The handwheel of a height gauge turns a hardened 5.97 mm shaft that passes through the back of the slider, and this part carries that shaft. Measured from the slider's back face, it sits in a 9 mm bore through 6 mm of aluminium; the shaft's pinion has its shoulder 10.5 mm in front, the wheel's hub ends 7.1 mm behind, and a fixed gear with a 12.12 mm bore lies against the back face and must be centred on the shaft. A column stands beside the front end, its surface 4.9 mm from the shaft's axis there. The pinion loads the shaft with up to 44 N, 3.3 mm beyond its shoulder, at hand speed and with grease; 3,000 a year.

One flanged sleeve can carry the shaft, set its end play and centre the gear. It is turned from brass C360, which runs well on a hardened shaft at hand speed.

The front part is 8.95 mm across and 10.5 mm long. It is bonded in the slider and reaches in to the pinion, which keeps the pinion's overhang short. Its radius of 4.5 mm leaves about 0.4 mm to the column, so it could hardly be thicker; the wall is 1.5 mm.

Behind the slider a 12 mm flange runs back 7 mm. Its front face rests on the slider, its outside centres the gear with 0.12 mm of play, and its end meets the wheel's hub. The whole is 17.5 mm long between shoulders 17.6 mm apart, so the shaft floats by 0.1 mm. The 6 mm bore gives the shaft 0.03 mm of play, and 44 N over 6 x 17.5 mm² averages only 0.4 MPa.

The model, in FreeCAD:

```python
"""Drive bearing."""

import FreeCAD as App
import Part
from FreeCAD import Vector

BOND = 0.05
EDGE = 0.2
SHAFT_D = 6
BEARING_D, BEARING_IN, BEARING_OUT, FLANGE_D = 9, 10.5, 7, 12
BEARING = [(BEARING_D - BOND, BEARING_IN), (FLANGE_D, BEARING_OUT)]


def length(steps):
    return sum(l for _, l in steps)


def flank(steps, start=0, edge=EDGE):
    """The (radius, z) corners of a stepped round piece, its outer edges chamfered."""
    radii, z, points = [0, *(d / 2 for d, _ in steps), 0], start, []
    for before, r, after, (_, l) in zip(radii, radii[1:], radii[2:], steps):
        points += [(r - edge, z), (r, z + edge)] if r - before > edge else [(r, z)]
        z += l
        points += [(r, z - edge), (r - edge, z)] if r - after > edge else [(r, z)]
    return points


def section(points):
    corners = [Vector(r, 0, z) for r, z in points]
    return Part.Face(Part.makePolygon(corners + corners[:1]))


def stepped(steps, start=0, edge=EDGE):
    return section([(0, start), *flank(steps, start, edge), (0, start + length(steps))])


steps = BEARING
bore = SHAFT_D
start = -BEARING_IN
edge = EDGE

body = stepped(steps, start, edge).revolve(Vector(0, 0, 0), Vector(0, 0, 1), 360)
hole = Part.makeCylinder(bore / 2, length(steps) + 2, Vector(0, 0, start - 1))

result = body.cut(hole)
Part.show(result)
```
